Two filling mouths on a drone's spray tank need closing, 600 closures a year. They are opened many times a day with wet gloves.

The mouth is an HDPE neck with an outside thread, M90 x 3. Measured down from its rim, the thread runs from 1 to 9.5 mm, and a flange wider than the thread begins at 14 mm. The rim is a narrow lip, 82 mm inside and 86 mm outside.

A flat EPDM gasket, 4 mm thick and 87.6 mm outside, goes between closure and rim and is to be squeezed by 15%. It must stay in the closure when that is taken off.

As the pumps draw liquid, air has to come in: a rubber duckbill valve snaps into an 8 mm hole. The liquid is pesticide or fertiliser, the tank is shaken in flight, and everything stands in the sun.

Polypropylene withstands the liquids and doesn't bind on an HDPE neck. Plain polypropylene goes brittle in the sun, so the cap must be moulded from a black, UV-stabilised grade. The cap is injection moulded and its thread is turned afterwards, so at 600 a year the mould needs no unscrewing core.

The skirt is 15 mm deep. With the gasket squeezed to 3.4 mm it ends 11.6 mm below the rim: past the neck's whole thread, nearly three turns, and still 2.4 mm above the flange.

Above the thread, a seat 2.5 mm deep and 86.8 mm across holds the gasket. The gasket is 0.8 mm larger, so it sticks there when the cap comes off.

Eighteen upright ribs round the skirt give wet gloves a hold; over them the cap measures about 100 mm. Top and skirt are about 2.5 mm thick. The valve's 8 mm hole is in the middle, clear of the gasket.

CAD program (CadQuery, mm):

```python
"""Filler cap."""

import cadquery as cq

FILLER_D = 90
FILLER_RIBS = 18
CAP_PITCH = 3
CAP_WALL = 2.5
CAP_SKIRT = 15
GASKET_SEAT = 2.5
THREAD_DEPTH = 0.54 * CAP_PITCH
BREATHER_D = 8


def cap(thread, ribs):
    """A ribbed screw cap; z = 0 is the face that presses its gasket."""
    r, root = thread / 2, thread / 2 - THREAD_DEPTH
    bore = [(root, 0), (root, -GASKET_SEAT), (r, -GASKET_SEAT), (r, -CAP_SKIRT)]
    body = (
        cq.Workplane("XZ")
        .polyline([(0, 0), *bore, (r + CAP_WALL + 0.3, -CAP_SKIRT), (r + CAP_WALL, CAP_WALL), (0, CAP_WALL)])
        .close()
        .revolve(360, (0, 0), (0, 1))
        .faces(">Z")
        .edges()
        .fillet(2)
    )
    grip = (
        cq.Workplane("XY")
        .workplane(offset=-CAP_SKIRT)
        .polarArray(r + CAP_WALL + 0.6, 0, 360, ribs)
        .rect(3.6, 2.6)
        .extrude(CAP_SKIRT, taper=1.5)
    )
    return body.union(grip)


result = cap(FILLER_D, FILLER_RIBS).faces(">Z").workplane(origin=(0, 0, 0)).hole(BREATHER_D)
```
